- Design the hoop that stands round the tubes of a pool cleaner. It keeps the tubes off the ground when the cleaner lies on its side, and it carries a hinged float.
- Datum: the upper tube's axis, at the upper face of the seat's flange.
- Seat on that tube: a sleeve 40.6 mm across; rails 40.9 mm wide, from 19.5 mm below the axis to 19.5 mm above; a shelf as wide as the rails, with its underside 20.1 mm below the axis at its edges; a retaining ring 47 mm across, 16.3 mm up the tube.
- A second 35 mm tube runs 47 mm below. A strap 15 mm wide passes 22 to 32 mm above the axis.
- The rim must stand more than 152 mm out to each side, 30 to 42 mm up the tube.
- Float hinge: 44 mm up, 141.5 mm above the axis; pin 4.6 mm, ears 18.6 mm apart.
- The owner takes it off over a head 112 mm high and 61 mm wide, without tools, once that strap and a second one, which runs outside the rim to the head, are unclipped.
- Lifting load at the rim: 25 N. Sun, chlorine; 100,000 a year.

It has to come off by hand yet carry a flooded cleaner, so it is a springy PP moulding that snaps on.

The rim is 316 mm across and 10.5 mm deep. Three spokes, 3 mm thick with keels about 3 mm thick beneath, dish up to it from the hub. The hub is a U 16 mm deep that slides onto the rails with 0.2 to 0.35 mm a side. Being open below, it clears the second tube. It also leaves about 120 mm free between hub and rim, enough for the 112 mm head. A 19 mm notch lets the strap through.

Each leg of the U ends in a hook that catches 3 mm of the shelf over the full depth of the hub. Ramps 8 mm long spread the legs on the way in. I estimate that the hooks hold to about 30 N at the worst place on the rim. Against 25 N that is thin and needs a test.

The float turns on an 18 mm barrel on the upper spoke, bored 4.9 mm at its middle.

CAD program (CadQuery, mm):

```python
"""Hoop. X (u) runs up the tubes, Y (y) to the side and Z (v) from the lower tube toward the upper one.

The origin lies midway between the tubes' axes; the brief's datum is at u = 143, v = 23.5.
"""

import math
import cadquery as cq

draft, least_draft = 1, 0.6
wall = 2.6
play, locating_play = 0.3, 0.15
tube_v = 23.5
socket_r = 20.3
hub_u = (143, 159)
seat_cheek_v = 3
rail_half = 20.45
hook_catch, hook_land, hook_ramp = 3, 1, 8
hoop_r, hoop_u, spoke_t = 158, (174, 184.5), 3
rim_widest = hoop_u[1] - 2.6
rim_section = [(hoop_r - 8.6, hoop_u[0] + 1.5), (hoop_r - 8.4, hoop_u[0]), (hoop_r - 5.5, hoop_u[0]), (hoop_r - 2.8, rim_widest - 2), (hoop_r, rim_widest), (hoop_r - 0.05, hoop_u[1], 1.1), (hoop_r - 5.6, hoop_u[1], 1.6)]
dish = [(0, hub_u[1]), (72, hub_u[1], 330), (hoop_r - 5, hoop_u[0] + 4.5)]  # radius, u of the spokes' upper face
spoke_plan = [(0, 177), (18, 175), (9.6, 173, 6), (11, 112, 150), (24, 72, 14), (29, 59, 14), (30, 22, 22), (72, -6, 120), (138.5, -34.5, 6), (143.5, -27), (137.5, -42),
              (129, -55), (131.5, -46.7, 6), (27, -7, 4), (0, -7)]  # y, v
keel_line = [(0, hub_u[0] + 0.5), (64, hub_u[0] + 0.5, 260), (hoop_r - 5, hoop_u[0] - 3)]  # radius, u of the keels' lower edge
keel_t, keel_ends = 3.2, [((0, 62), (0, 161)), ((22, 6), (136, -41))]
skirt_top_v, skirt_end_v, strap_notch_half = 61, -6, 9.5
hinge_at, barrel_r, barrel_half = (187, 165), 4.5, 9
pin_d = 4.6
slope = math.tan(math.radians(draft))


def outline(corners, plane, origin=(0, 0, 0)):
    """Straight lines through the corners, with arcs at those that have a radius. The first corner is sharp."""
    points = [cq.Vector(*c[:2]) for c in corners]
    path = cq.Workplane(plane, origin=origin).moveTo(*corners[0])
    for k in range(1, len(corners)):
        point = points[k]
        if len(corners[k]) < 3:
            path = path.lineTo(point.x, point.y)
            continue
        back, ahead = (points[k - 1] - point).normalized(), (points[(k + 1) % len(points)] - point).normalized()
        reach = corners[k][2] / math.tan(back.getAngle(ahead) / 2)
        first, last = point + back * reach, point + ahead * reach
        path = path.lineTo(first.x, first.y).tangentArcPoint((last.x, last.y), relative=False)
    return path.close()


def both_sides(half):
    """A whole outline from the half that starts and ends on its line of symmetry."""
    return half + [(-c[0], *c[1:]) for c in half[-2:0:-1]]


def rectangle(a0, a1, b0, b1):
    return [(a0, b0), (a1, b0), (a1, b1), (a0, b1)]


def drafted(corners, start, end, taper):
    """An outline (y, v) extruded from u = start to u = end, narrowing by the taper."""
    near = outline(corners, "YZ", (start, 0, 0)).val()
    far = near.offset2D(-abs(end - start) * math.tan(math.radians(taper)), "intersection")[0]
    return cq.Workplane(obj=cq.Solid.makeLoft([near, far.translate(cq.Vector(end - start, 0, 0))]))


def turned(corners):
    """A section (u, radius) turned about the hoop's axis."""
    return outline(corners, "XZ", (0, 0, tube_v)).revolve(360, (0, 0, 0), (1, 0, 0))


def dished(above, below, lower=dish):
    """The dish in which the spokes lie, from above their upper face to below the lower line."""
    return turned([(c[1] + above, c[0], *c[2:]) for c in dish] + [(c[1] - below, c[0], *c[2:]) for c in lower[::-1]])


def hinge_hole(way):
    """One half of the barrel's bore, drafted toward its end."""
    r = (pin_d + play) / 2
    return cq.Workplane(obj=cq.Solid.makeCone(r, r + barrel_half * slope, barrel_half + 1, cq.Vector(hinge_at[0], 0, hinge_at[1]), cq.Vector(0, way, 0)))


def barrel_pocket():
    """Cores out the barrel's foot from below."""
    return drafted(rectangle(2.2 - barrel_half, barrel_half - 2.2, hinge_at[1] - barrel_r + 2.2, hinge_at[1] + barrel_r - 2.2), hoop_u[0] - 8, hinge_at[0] - 4.2, least_draft)


def make_hoop():
    slot, plate_u = socket_r + play, hub_u[1] - spoke_t

    # three dished spokes, each with a keel
    hoop = outline(both_sides(spoke_plan), "YZ", (hub_u[0], 0, 0)).extrude(hoop_u[1] - hub_u[0]).intersect(dished(0, spoke_t))
    for (y0, v0), (y1, v1) in keel_ends:
        for way in ((1, -1) if y1 else (1,)):
            start, run = cq.Vector(hub_u[0], way * y0, v0), cq.Vector(0, way * (y1 - y0), v1 - v0)
            section = both_sides([(0, 0), (keel_t / 2 - 0.3, 0), (keel_t / 2 + 0.2, 38), (0, 38)])
            blade = outline(section, cq.Plane(start, cq.Vector(1, 0, 0).cross(run), run)).extrude(run.Length)
            hoop = hoop.union(blade.intersect(dished(-1, 0, keel_line)))

    # rim
    hoop = hoop.union(turned([(c[1], c[0], *c[2:]) for c in rim_section]))

    # U-shaped skirt of the hub
    def skirt(half, top, end):
        return [(-half, end), (half, end), (half, top, half - 8), (-half, top, half - 8)]

    hoop = hoop.union(drafted(skirt(slot + wall, skirt_top_v + wall, skirt_end_v), hub_u[0], plate_u + 1, -draft))
    hoop = hoop.cut(drafted(skirt(slot + 0.25, skirt_top_v, skirt_end_v - 5), hub_u[0], plate_u, draft))

    # the slot that takes the seat, with a notch for the upper strap
    notch_top = skirt_top_v - 1
    opening = (
        cq.Workplane("YZ", origin=(plate_u, 0, 0))
        .moveTo(0, skirt_end_v - 6)
        .lineTo(slot + 2, skirt_end_v - 6)
        .lineTo(slot, skirt_end_v)
        .lineTo(slot, tube_v)
        .tangentArcPoint((strap_notch_half, tube_v + math.sqrt(slot**2 - strap_notch_half**2)), relative=False)
        .lineTo(strap_notch_half, notch_top - 2)
        .tangentArcPoint((strap_notch_half - 2, notch_top), relative=False)
        .lineTo(0, notch_top)
        .mirrorY()
        .extrude(spoke_t + 2)
    )
    hoop = hoop.cut(opening)

    # two locking hooks, as deep as the hub; the legs of the U spread to let them over the rails
    catch, tip = seat_cheek_v + rail_half * slope - locating_play, rail_half - hook_catch
    hook = drafted([(slot + 1.5, catch), (tip, catch), (tip, catch - hook_land), (slot + 0.5, catch - hook_land - hook_ramp), (slot + 1.5, catch - hook_land - hook_ramp)], hub_u[1], hub_u[0], draft)
    hoop = hoop.union(hook).union(hook.mirror("XZ"))

    # barrel of the float's hinge
    u, v = hinge_at
    foot = hoop_u[0] - 2
    barrel = outline([(foot, v - barrel_r - 0.2), (u + barrel_r, v - barrel_r, barrel_r - 0.2), (u + barrel_r, v + barrel_r, barrel_r - 0.2), (foot, v + barrel_r + 0.2)], "XZ").extrude(12, both=True)
    ends = outline(
        both_sides([(0, foot), (barrel_half + 0.2, foot), (barrel_half - 0.1, u + barrel_r + 1), (0, u + barrel_r + 1)]),
        cq.Plane((0, 0, v), (0, 1, 0), (0, 0, -1)),
    ).extrude(10, both=True)
    hoop = hoop.union(barrel.intersect(ends).intersect(dished(30, 1)))
    return hoop.cut(hinge_hole(1)).cut(hinge_hole(-1)).cut(barrel_pocket())


result = make_hoop()
```
